Removable corner covers close the upper body of a mobile robot. Each cover's two upright edges need something to screw to; this part hangs from the plate above and provides it.

Depths are measured down from the plate's underside, and distances inward from the cover's inner face:
- The plate has one M4 thread for each post, 16 mm inward and in line with the cover's screws.
- The cover has two holes for M4 screws, one above the other, at depths of 17 and 77 mm. They lie 6.5 mm from the middle of a 0.5 mm seam with the next cover.
- The screws are driven from outside, with no access behind.
- The cover ends at 93 mm. A laser scanner looks out below it, so stay above 90 mm.
- 40 mm is free inward.
- The load is a 0.4 kg cover; bumpers lower down take collisions.

480 are needed a year.

A folded angle does this job: one leg lies under the plate, the other stands behind the cover. It is laser cut from 2 mm DC01 steel, bent once and powder coated.

The upright leg is 88 mm long, so it stays out of the scanner's view. Two 5.4 mm holes, 17 and 77 mm from the plate, take pressed-in M4 nuts. 2 mm of steel would give an M4 screw fewer than three turns of thread, and nobody can hold a loose nut behind the cover.

The leg under the plate is 25 mm long, with its hole 16 mm from the back. That hole is 5.4 mm too, so the post can shift 0.7 mm each way while the seam is set. At 20 mm wide and centred on the screws, the post reaches past the seam and closes the gap from behind, all but its lowest 5 mm. The cover's 4 N hangs 16 mm from the plate's screw, which puts only about 7 MPa into the short leg.

CAD program (CadQuery, mm):

```python
"""Cover post, drawn upside down: z = 0 is the plate's underside and z is the depth below it; y runs inward from the cover's inner face."""

import cadquery as cq

CLINCH_HOLE = {3: 4.2, 4: 5.4}
COVER_Z = 197
PLATE_Z = 290
COVER_SCREWS_Z = (213, 273)
TAB, TAB_T, TAB_HOLE = 25, 2, 16

height = PLATE_Z - COVER_Z - 5
width = 20
nuts = [PLATE_Z - z for z in COVER_SCREWS_Z]

tab = (
    cq.Workplane("YZ")
    .polyline([(0, 0), (TAB, 0), (TAB, TAB_T), (TAB_T, TAB_T), (TAB_T, height), (0, height)])
    .close()
    .extrude(width / 2, both=True)
    .edges(cq.selectors.NearestToPointSelector((0, TAB_T, TAB_T)))
    .fillet(TAB_T)
    .edges(cq.selectors.NearestToPointSelector((0, 0, 0)))
    .fillet(2 * TAB_T)
)
tab = (
    tab.copyWorkplane(cq.Workplane("XY"))
    .center(0, TAB_HOLE)
    .circle(CLINCH_HOLE[4] / 2)
    .cutBlind(TAB_T)
)
tab = (
    tab.copyWorkplane(cq.Workplane("XZ"))
    .pushPoints([(0, z) for z in nuts])
    .circle(CLINCH_HOLE[4] / 2)
    .cutBlind(-TAB_T)
)

result = tab
```
